Disinfectant, 2.4 litres a minute, has to get from a soft hose of 4 mm bore into the back of an atomiser cup that spins at 21,000 rpm, without touching it. Along the cup's axis from the outer face of the fixed 3 mm aluminium floor behind it, the cup's lip, open to a radius of 21.5 mm, begins at 3 mm and its inner web at 13, its hub has a radius of 10, and behind the floor a motor of 14 mm radius sits in a housing of 23 mm inner radius; the hose arrives from behind, beside the motor. What passes through the floor is glued into a hole 0.1 mm wider than itself. The yearly need is 1,000.

The way in is a ring between hub and lip, so a straight thin tube parallel to the axis is enough. I saw it from 5 x 0.5 mm stainless 304, which needs no forming. Disinfectants based on alcohol, peroxide or quaternary ammonium don't eat it, but chlorine bleach pits it, and 316 too. If bleach is to be sprayed, the tube must be titanium grade 2 of the same size.

On a radius of 18 mm it clears the cup's lip by 1 mm, the hub by 5.5 and the motor by 1.5.

The 4 mm bore matches the hose, and 2.4 L/min passes at 3.2 m/s. The hose stretches over the 5 mm outside and grips it.

The length is 50 mm. The tube ends 10 mm past the floor, inside the lip and 3 mm short of the web, so the liquid lands in the cup. About 37 mm remain behind the floor for the hose to push onto.

The part in CadQuery (millimetres):

```python
"""Feed tube. It lies along y, which points into the cup, and its outlet is at the origin: the floor's outer face is at y = -10, and the cup's axis runs 18 beside the tube's."""

import cadquery as cq

FEED_D = 5
FEED_WALL = 0.5
FEED_L = 50

result = (
    cq.Workplane("XZ")
    .circle(FEED_D / 2)
    .circle(FEED_D / 2 - FEED_WALL)
    .extrude(FEED_L)
)
```
